- Carries the flux of a 100 A to 1 A measuring transformer. The conductor through the middle is one turn; the secondary has 99.
- Must support 3.1 V in the secondary at 50 Hz with a peak flux density under 1 T, yet saturate below five times rated current to protect the meter.
- Magnetising it may take about 1.5% of the 100 ampere-turns at most.
- Insulation and copper cover it by 2 mm on the inside and outside and 1.6 mm on each end.
- Covered, it must pass over ribs 27.2 mm across, fit between walls 45 mm apart, and leave at least 0.9 mm for foam at each end of a room 44.9 mm long.
- The conductor is loose during fitting.
- 30,000 a year.

The covers turn the room into limits for the bare core: a bore of at least 31.2 mm, an outside of at most 41 mm, and a length of at most 39.9 mm. I take 32, 40 and 39.5 mm.

The section is 4 x 39.5 = 158 mm2, about 150 mm2 of it steel. That gives 3.1 / (4.44 x 50 x 99 x 0.00015) = 0.94 T. Saturation lies near twice that, well below five times rated current.

The conductor is loose, so the ring can be closed. That matters: even 0.04 mm of air gap in all would take 30 A peak to magnetise. I wind it from grain-oriented strip, which keeps the flux along the grain all the way round, and spot-weld both ends. Winding strains the steel and raises its magnetising current, so the ring is annealed afterwards. The magnetising current is then measured on each batch.

CAD program (CadQuery, mm):

```python
"""Core."""

import cadquery as cq

CORE_ID, CORE_OD, CORE_H = 32, 40, 39.5

result = (
    cq.Workplane("XY")
    .circle(CORE_OD / 2)
    .circle(CORE_ID / 2)
    .extrude(CORE_H / 2, both=True)
)
```
